Under a spraying drone's rear deck hangs a plastic box with live copper bars at 66.6 V. It opens downward and is closed by a flat lid. The joint has to keep out wash water thrown up from below.

Datum: the box's centre line, and the outside of its front wall.

- The rim is 100 mm wide and 126.5 mm long, with 2 mm walls.
- On both sides, channels for the lead seals stand out to ±56 mm. The ends of these rubber seals lie level with the rim and must be pressed as well.
- Six screw bosses, 8 mm across, stand at ±60 mm. They are 2 mm longer than the rim, so the lid, 2 mm of ABS, stops 2 mm from it.
- Nothing inside the box reaches down to the rim.
- The lid comes off for service and should bring the gasket with it.
- Make 300 a year.

A frame-shaped gasket would have to follow the rim and every lead channel. As nothing inside the box reaches the rim, I use a full sheet instead: it covers the rim, the channels and the ends of the rubber seals, with no narrow strips to tear or misplace.

The material is closed-cell foam, 3 mm thick. The bosses stop the lid at 2 mm, so beside them it is squeezed by a third, however hard the screws are turned. That pressure also holds the lead seals up in their channels.

Midway along the front and rear walls the squeeze is too small, because the end screws are 120 mm apart and the 2 mm ABS lid bows between them. Foam that pushes back with about 0.04 N/mm² puts 0.08 N/mm on a 2 mm wall. Half the lid, 65 mm, carries it with I = 65 × 2³ / 12 = 43 mm⁴, and would bow 5 × 0.08 × 120⁴ / (384 × 2300 × 43) = 2.2 mm. The foam slackens as the lid gives way, so the bow settles at 2.2 / (1 + 2.2) = 0.7 mm and leaves a squeeze of 0.3 mm, a tenth. Before this is made, the lid must be changed to 3 mm glass-epoxy sheet, which bows less than 0.1 mm.

The sheet is 111 mm wide and 127.5 mm long with 3 mm corners. Its sides end at ±55.5 mm, half a millimetre short of the bosses, so no foam gets caught under them and the gasket needs no screw holes. It is glued to the lid over its whole face. A plain steel-rule die cuts it in one stroke.

The part in CadQuery (millimetres):

```python
"""Bus gasket. Closed-cell foam, which the lid squeezes by a third against the box's rim and the seals.
x = 0 is the box's centre line, the outside of its front wall lies at y = 306.5, and z = 0 lies on the lid"""

import cadquery as cq

BOX_HALF = 50
BOX_Y = (306.5, 433)
BOX_WALL = 2
BOX_GASKET_T = 3
ENTRY_T = 4

ENTRY_OUT = BOX_HALF + ENTRY_T + BOX_WALL

sheet = (
    cq.Workplane("XY", origin=(0, BOX_Y[0], 0))
    .box(2 * (ENTRY_OUT - 0.5), BOX_Y[1] + 1 - BOX_Y[0], BOX_GASKET_T, centered=(True, False, False))
    .edges("|Z")
    .fillet(3)
)

result = sheet
```
